- A tyre for a small indoor robot that turns by skidding. It also runs into walls, and must keep the hub off them.
- Datum: the wheel's middle plane and axis.
- Hub: a drum 26.6 mm across with a rim 35 mm across and 8.2 mm wide, centred on the plane. The hub's outer face is 5.9 mm from the plane, its inner end 7.5 mm.
- Neighbours: the next axle is 48 mm away, a deck lies 26 mm above the axle, and the motor's bracket begins 11.5 mm inboard of the plane.
- The bracket reaches 6.5 mm below the axle and must clear the floor by 12 mm.
- Load: 1.3 N running, 12.5 N when a hand leans on the robot. It needs grip on dusty painted wood.
- The depot must be able to replace it without glue or tools.
- Moulds open along one line. 12,000 a year.

Clearance asks for at least 37 mm across, and the next wheel allows less than 48 mm. At 43 mm the bracket clears the floor by 15 mm and the tyres stay 5 mm apart. A width of 18.5 mm puts rubber 3.3 mm beyond the hub's outer face.

Natural rubber grips well and stretches far. The bores are 2.5% under the hub's sizes, so the tyre holds without glue. Its 25.9 mm beads stretch by 35% to pass the rim.

The tread is crowned by 1.5 mm, so a light robot stands on its middle and scrubs less rubber in a turn. Twenty S-shaped grooves, 1.6 mm deep, give edges for dusty wood and run out in the shoulders.

It is compression moulded. Two tread halves part at the middle seam and draw off along the axle, and the S swings only 0.9 mm, so the rubber gives way. The tyre is then peeled off the core, its beads stretching by 34.1 / 25.9, or 32%. Rounded bead edges help it slip over.

CAD program (CadQuery, mm):

```python
"""Tyre."""

from math import radians, tan
import cadquery as cq

DRUM_D = 26.6
RIM_D, RIM_WIDTH = 35, 8.2
TYRE_D, TYRE_WIDTH = 43, 18.5
SEAM_WIDTH, SEAM_HEIGHT = 0.5, 0.2
TIE_WIDTH, TIE_HEIGHT = 0.9, 0.8  # the seam crosses each groove as a low bar
CROWN_DROP, SHOULDER_RADIUS = 1.5, 2.5
MOUTH_D, MOUTH_DEPTH, MOUTH_TAPER = 29.2, 3.4, 0.2
GROOVES, GROOVE_WIDTH, GROOVE_DEPTH = 20, 2.5, 1.6
GROOVE_FLANK, GROOVE_SWING, GROOVE_DROP = 14, 0.9, 1.2
CHANNEL_WIDTH, CHANNEL_CORNER = 9.6, 1  # wider than the rim, to thin the shoulders
BEAD_TOE = 0.5  # rounded, to slip over the mould's core and the rim
TYRE_STRETCH = 0.025  # its beads and channel are this much under the hub's diameters
CROWN_RADIUS = TYRE_D / 2 - SEAM_HEIGHT


def tyre_section(crown, drop, shoulder, width, seam_width, seam_height):
    """A crowned section from the axis to the tread, with the seam round its middle."""
    half = width / 2
    outline = (
        cq.Workplane("XY")
        .moveTo(crown - drop, -half)
        .threePointArc((crown, 0), (crown - drop, half))
        .lineTo(0, half)
        .lineTo(0, -half)
        .close()
    )
    section = cq.Sketch().face(outline.val())
    if shoulder:
        section = section.vertices(">X").fillet(shoulder).reset()
    seam = cq.Workplane("XY").cylinder(seam_width, crown + seam_height)
    return cq.Workplane("XZ").placeSketch(section).revolve(360, (0, 0, 0), (0, 1, 0)).union(seam)


def tyre_room():
    """The inside of the tyre: two mouths, two beads on the drum, and the channel for the rim between them."""
    half, bead, floor = TYRE_WIDTH / 2, (1 - TYRE_STRETCH) * DRUM_D / 2, (1 - TYRE_STRETCH) * RIM_D / 2
    channel_corner, bead_toe = (floor, CHANNEL_WIDTH / 2), (bead, RIM_WIDTH / 2)
    section = (
        cq.Sketch()
        .polygon([(0, 0), (floor, 0), channel_corner, bead_toe, (bead, half - MOUTH_DEPTH),
                  (MOUTH_D / 2 - MOUTH_TAPER, half - MOUTH_DEPTH), (MOUTH_D / 2, half), (0, half), (0, 0)])
        .vertices(cq.selectors.NearestToPointSelector((*channel_corner, 0)))
        .fillet(CHANNEL_CORNER)
        .reset()
        .vertices(cq.selectors.NearestToPointSelector((*bead_toe, 0)))
        .fillet(BEAD_TOE)
        .reset()
    )
    room = cq.Workplane("XZ").placeSketch(section).revolve(360, (0, 0, 0), (0, 1, 0))
    return room.mirror("XY", union=True)


def groove_outline(radius):
    """The S shape of one tread groove at that radius; it narrows toward its floor."""
    half = TYRE_WIDTH / 2 + 0.2
    width = GROOVE_WIDTH - (TYRE_D - 2 * radius) * tan(radians(GROOVE_FLANK))
    left, right = -width / 2, width / 2
    return (
        cq.Workplane("YZ", origin=(radius, 0, 0))
        .moveTo(left, -half)
        .threePointArc((left - GROOVE_SWING, -half / 2), (left, 0))
        .threePointArc((left + GROOVE_SWING, half / 2), (left, half))
        .lineTo(right, half)
        .threePointArc((right + GROOVE_SWING, half / 2), (right, 0))
        .threePointArc((right - GROOVE_SWING, -half / 2), (right, -half))
        .close()
        .val()
    )


def tread_groove():
    """One groove; its floor is crowned less than the tread, so that it runs out in the shoulders."""
    groove = cq.Solid.makeLoft([groove_outline(TYRE_D / 2 - 3.5), groove_outline(TYRE_D / 2 + 0.5)], True)
    return cq.Workplane(obj=groove).cut(
        tyre_section(CROWN_RADIUS - GROOVE_DEPTH, GROOVE_DROP, 0, TYRE_WIDTH + 1, TIE_WIDTH, TIE_HEIGHT)
    )


tyre = tyre_section(CROWN_RADIUS, CROWN_DROP, SHOULDER_RADIUS, TYRE_WIDTH, SEAM_WIDTH, SEAM_HEIGHT)
groove = tread_groove().val()
grooves = cq.Workplane("XY").polarArray(0, 0, 360, GROOVES).eachpoint(lambda loc: groove.moved(loc))

result = tyre.cut(grooves).cut(tyre_room())
```
